A belt is tightened by sliding a gearbox along a plate, and this part holds the M5 screw that pushes it. Take the gearbox's axis on the plate's upper face as datum, with +x the way the gearbox slides to tighten. The screw pushes on the foot's corner, at 135° from +x and 58 mm out; the foot is 8.5 mm high. The belt pulls the gearbox back with 560 N. Across the push line, 66 mm out, the aluminium plate has two M5 threads 15 mm apart; its edge runs at y = 59 mm. A straight key must reach the screw from outside. The yearly need is 400, for dry indoor use.

The screw pushes at 45° to the slide, so it needs 560 / cos 45° = 790 N; the gearbox's guide takes the sideways share. That is a small load, but it hangs on one M5 thread that is turned under load, so the block is C45 steel.

It is sawn from 9.53 mm square bar, 24 mm long, then drilled and tapped in a jig. The bar's own faces serve as they are. The thread runs through the full 9.53 mm, nearly two diameters. Its axis lies at mid-height, 4.8 mm above the plate, so the screw meets the 8.5 mm foot near its middle.

Two 5.5 mm holes, 7.5 mm either side of the thread, take the holding screws and leave 2.25 mm of steel between the bores. Set square to the push line, the block's corner stays 0.5 mm inside the plate's edge. Its face stands 3.2 mm off the gearbox's corner.

The part in FreeCAD (millimetres):

```python
"""Jack block. The origin is the middle of its underside, on the plate 66 mm out from the gearbox's axis; x points outward along the push line, z up."""

import FreeCAD as App
import Part
from FreeCAD import Vector

CLEARANCE = {2.5: 2.9, 3: 3.4, 4: 4.5, 5: 5.5, 6: 6.6, 8: 9}
JACK_W = 9.53
JACK_L = 24
JACK_SCREW = 5
JACK_BOLT = 5
JACK_BOLT_Y = 7.5

JACK_HOLES = [(0, -JACK_BOLT_Y), (0, JACK_BOLT_Y)]

# its screw pushes the gearbox along its guide until the belt is tight
block = Part.makeBox(JACK_W, JACK_L, JACK_W, Vector(-JACK_W / 2, -JACK_L / 2, 0))
for x, y in JACK_HOLES:
    block = block.cut(Part.makeCylinder(CLEARANCE[JACK_BOLT] / 2, JACK_W, Vector(x, y, 0)))
block = block.cut(Part.makeCylinder(JACK_SCREW / 2, JACK_W, Vector(-JACK_W / 2, 0, JACK_W / 2), Vector(1, 0, 0)))

result = block
Part.show(result)
```
